A rover's camera head is built round its tilt servo, and this part ties one side of the servo's case to the hood's side wall. From the tilt axis, forward and up, the case has M2 threads at 8.3 and 29 mm forward, 10.25 mm above and below, and ends 35.1 mm forward and 12.35 mm above and below. A 19.2 mm horn turns on the axis. A label stands 1.5 mm proud from 18 to 32 mm forward, 6.5 mm up and down. Two sockets, for plugs 3.94 mm fore and aft and 8.84 mm high, lie at 14.5 mm, 4.7 above and below; three 1.3 mm wires leave the upper one upward and turn inward over the top of the case. The hood's wall is 2.15 mm outside the case, with M2 screws at 7.5 and 30 mm forward, 16 up. A yoke arm sweeps 4.9 mm outside the case. If the head jams, this side takes 1.5 N m. Yearly need: 2,000.

The gap between case and hood is 2.15 mm, so a flat 2 mm plate fills it and leaves 0.15 mm for assembly. I laser it from 5052 and anodise it, since paint would use up that play.

Countersunk M2 screws hold it to the servo, flush under the hood. They sit 14.6 mm from the pattern's centre, so 1.5 N m puts about 26 N on each. The hood's two screws go into threads tapped in the plate, because nuts inside the closed hood would be out of reach.

The plate runs from 13.5 mm below the axis, 1 mm beyond the lower countersinks, to 20 above. At the rear it stops 4 mm ahead of the axis, where a 20 mm arc clears the horn.

One opening frees both the label and the plugs. A 6 x 12 mm slot leads up from it, so the wires run inside the plate's own thickness instead of being pinched by the hood.

The model, in build123d:

```python
"""Left servo plate. Lies as on the servo, seen from the left: x rearward, y up."""

from build123d import *

SHEET = 2
M2_CLEAR = 2.4
M2_SINK = 4.5
SERVO_TAIL = 35.1
SERVO_HOLES = [(x, y) for x in (8.3, 29) for y in (-10.25, 10.25)]
HORN_D = 19.2
SERVO_SOCKET_X = 14.5
HEAD_BOTTOM = -13.5
PLATE_SCREWS = [(-30, 16), (-7.5, 16)]


def both(points):
    """A half outline, closed by its mirror image in the first axis."""
    return [*points, *[(a, -b) for a, b in reversed(points) if b]]


def outline(points, corner=0):
    """A closed outline with all its corners rounded, as a face."""
    twice_area = sum(a * d - b * c for (a, b), (c, d) in zip(points, [*points[1:], points[0]]))
    face = Face(Wire.make_polygon(points if twice_area > 0 else points[::-1]))
    return face.fillet_2d(corner, face.vertices()) if corner else face


def servo_opening(end):
    """Room in a plate for the servo's raised label and its two plugs."""
    return outline(both([(end, 7), (25.5, 7), (25.5, 9.5), (12, 9.5)]), 1)


with BuildPart() as plate:
    with BuildSketch():
        add(outline([(-SERVO_TAIL, HEAD_BOTTOM), (-4, HEAD_BOTTOM), (-4, 20), (-SERVO_TAIL, 20)], 1))
        Circle(HORN_D / 2 + 0.4, mode=Mode.SUBTRACT)
        add(Rot(Z=180) * servo_opening(32.5), mode=Mode.SUBTRACT)
        with Locations((-SERVO_SOCKET_X - 0.5, 10)):
            RectangleRounded(6, 12, 1, mode=Mode.SUBTRACT)
        with Locations(PLATE_SCREWS):
            Circle(1, mode=Mode.SUBTRACT)
    extrude(amount=SHEET)
    with Locations([(-x, y, SHEET) for x, y in SERVO_HOLES]):
        CounterSinkHole(M2_CLEAR / 2, M2_SINK / 2, counter_sink_angle=90)

result = plate.part
```
